On the left of a patrol robot's roof we need a housing for a loudspeaker.

Origin: the middle of the housing's place on the roof, x forward, y outboard. The roof is 2 mm sheet with a 96 × 80 mm opening in the middle and four 4.5 mm holes at (±56, ±63), screwed from below. A flat rubber gasket, 132 × 146 mm, lies between. A seam limits you at y = −77, the roof's edge at y = 118, and a lamp at x = −100.

The waterproof speaker has a 52 mm square flange, 4 mm thick, and is 34 mm deep. It should be fitted from below without screws and glued. Sound leaves toward the tail, so that rain met on the way forward stays out. Visitors may brush against the outboard side. 20 robots a year, painted.

A hood open at the bottom answers most of this: the speaker goes in from below, and the gasket seals the rim. It is 132 × 146 mm like the gasket, and 84 mm high, with 3 mm walls.

Just inside the rear wall stands a frame with a 4.3 mm slot. The speaker's 4 mm flange slides up into it and needs only glue. Six slits of 40 × 3 mm in the wall behind let the sound out and keep fingers off the cone.

The outboard top edge is rounded to 36 mm, because people brush past it; the inboard one has 8 mm. In the corners, 16 mm square feet take M4 inserts for the screws from below.

Slot, feet and hood in one piece would need a mould with cores. Sintered PA12 makes them without a tool, and at 20 a year that settles the process.

The model, in build123d:

```python
"""Left speaker box."""

from build123d import *

CUT = Mode.SUBTRACT
MIDDLE = [(0, 0)]
CORNERS = [(1, 1), (-1, 1), (-1, -1), (1, -1)]
INSERT_LENGTH = {3: 6, 4: 8, 5: 10}


def four(x, y, centre=(0, 0)):
    """The corners of a rectangle, from its half sizes."""
    return [(centre[0] + sx * x, centre[1] + sy * y) for sx, sy in CORNERS]


def grid(dx, dy, nx, ny, centre=(0, 0)):
    return [(centre[0] + dx * (i - (nx - 1) / 2), centre[1] + dy * (j - (ny - 1) / 2)) for i in range(nx) for j in range(ny)]


SPEAKER_BOX = (132, 146, 84)
SPEAKER_SHOULDER = 36
SPEAKER_BOX_HOLES = four(56, 63)
SPEAKER_W = 52
PRINT_WALL = 3


def rod(d, z0, z1, at=MIDDLE, plane=Plane.XY, mode=Mode.ADD):
    with BuildSketch(plane.offset(z0)) as section:
        with Locations(*at):
            Circle(d / 2)
    extrude(section.sketch, z1 - z0, dir=plane.z_dir, mode=mode)


def holes(d, z0, z1, at=MIDDLE, plane=Plane.XY):
    rod(d, z0, z1, at, plane, CUT)


def block(length, width, z0, z1, at=MIDDLE, r=0, plane=Plane.XY, mode=Mode.ADD):
    with BuildSketch(plane.offset(z0)) as section:
        with Locations(*at):
            RectangleRounded(length, width, r) if r else Rectangle(length, width)
    extrude(section.sketch, z1 - z0, dir=plane.z_dir, mode=mode)


def pocket(length, width, z0, z1, at=MIDDLE, r=0, plane=Plane.XY):
    block(length, width, z0, z1, at, r, plane, CUT)


def underside(z):
    return Plane((0, 0, z), (1, 0, 0), (0, 0, -1))


def insert_holes(d, plane, at):
    holes(d + 1, -INSERT_LENGTH[d] - 2, 0, at, plane)


length, width, height = SPEAKER_BOX
rear = -length / 2 + PRINT_WALL
with BuildPart() as box:
    for wall, mode in ((0, Mode.ADD), (PRINT_WALL, CUT)):
        with BuildSketch(Plane.YZ) as section:
            Rectangle(width - 2 * wall, height - wall, align=(Align.CENTER, Align.MIN))
            inboard, outboard = section.vertices().group_by(Axis.Y)[-1].sort_by(Axis.X)
            fillet(outboard, SPEAKER_SHOULDER - wall)
            fillet(section.vertices().sort_by_distance(inboard)[0], 8 - wall)
        extrude(amount=length / 2 - wall, both=True, mode=mode)
        if not wall:
            fillet(box.edges().filter_by(lambda e: abs(e.center().X) > length / 2 - 0.1 and e.center().Z > 1), 4)
    block(16, 16, 0, 14, SPEAKER_BOX_HOLES, 3)
    insert_holes(4, underside(0), SPEAKER_BOX_HOLES)
    block(7, SPEAKER_W + 6, 0, SPEAKER_W + 3, [(rear + 3.5, 0)])
    pocket(4.3, SPEAKER_W + 0.6, 0, SPEAKER_W + 0.3, [(rear + 2.15, 0)])
    pocket(7, SPEAKER_W - 6, 0, SPEAKER_W - 3, [(rear + 3.5, 0)])
    pocket(40, 3, -length / 2, rear, grid(0, 7, 1, 6, (0, SPEAKER_W / 2)), 1, Plane.YZ)

result = box.part
```
